- Ends the swing of a washing nozzle in both directions, before its jet can hit the head's own covers.
- Datum: the swing axis, which stands square out of a 4 mm stainless plate.
- The nozzle sits in a steel block 24 mm thick that turns on this axis. The block reaches 31 mm from the axis toward the nozzle and 21 mm the other way, and lies between 19 and 45 mm from the plate.
- Allowed swing, from straight down: 58 degrees backward and 190 degrees forward.
- The drive can push against the stop with 13 N m.
- Free room around the axis: 60 mm radius.
- In the spray, with grit; no adjustment in service.
- One per head, 60 heads a year.

The swing covers 248 degrees, so 112 degrees are left over. One stop in the middle of that gap can catch the block's two flanks, one at each end.

It is a 6 mm plate of 304, welded on edge to the head's plate, with its inner face 26 mm from the axis. The block's short end sweeps a radius of √(21² + 12²) = 24.2 mm and passes beneath with 1.8 mm to spare; the long end can't pass. The width follows from the angles: at 34.2 mm, the flanks meet its inner edges at exactly 58 and 190 degrees.

The stop stands out 29 mm, so it overlaps the block by 10 mm. Contact is 28.7 mm along the flank, so 13 N m becomes about 450 N, some 24 mm from the weld. That bends the plate to roughly 50 MPa. The free corners are rounded by 2 mm. Laser cutting fixes the width, but the angles also follow from where the stop is welded: 0.5 mm further from the axis lets each end go 0.8 degrees further. So a jig set on the swing axis holds it for welding, its middle 114 degrees backward from straight down, and nothing needs setting afterwards.

The part in build123d (millimetres):

```python
"""Swing stop. Stands out from the head's plate behind the nozzle's block, whose sides meet its edges before the jet can reach a cover.

The swing axis is the x axis, the plate's face lies at x = 0, and the stop stands out toward -x.
It is drawn straight below the axis; in place it is turned about the axis, to 114 degrees backward from straight down.
"""

import math
from build123d import *

BLOCK_T = 24
SWING_BACK, SWING_AHEAD, SWING_STOP = 58, 190, (26, 6, 29)  # from straight down; the stop's radius, thickness and reach


def outline(points):
    """A flat shape through corners (u, v) or (u, v, radius)."""
    face = Face(Wire.make_polygon([p[:2] for p in points]))
    for p in points:
        if len(p) > 2:
            face = face.fillet_2d(p[2], [min(face.vertices(), key=lambda v: (v.center() - Vector(p[:2])).length)])
    return face if face.normal_at().Z > 0 else -face


def slab(face, axis, span, mode=Mode.ADD):
    """A flat shape drawn out along an axis; its two coordinates are the other axes in their order."""
    plane = {"x": Plane.YZ.offset(min(span)), "y": Plane.XZ.offset(-max(span)), "z": Plane.XY.offset(min(span))}[axis]
    extrude(plane * face, amount=abs(span[1] - span[0]), dir=plane.z_dir, mode=mode, clean=False)


(r, t, reach), half = SWING_STOP, math.radians(180 - (SWING_BACK + SWING_AHEAD) / 2)
w = (r * math.sin(half) - BLOCK_T / 2) / math.cos(half)
with BuildPart() as part:
    slab(outline([(0, -w), (0, w), (-reach, w, 2), (-reach, -w, 2)]), "z", (-r - t, -r))

result = part.part
```
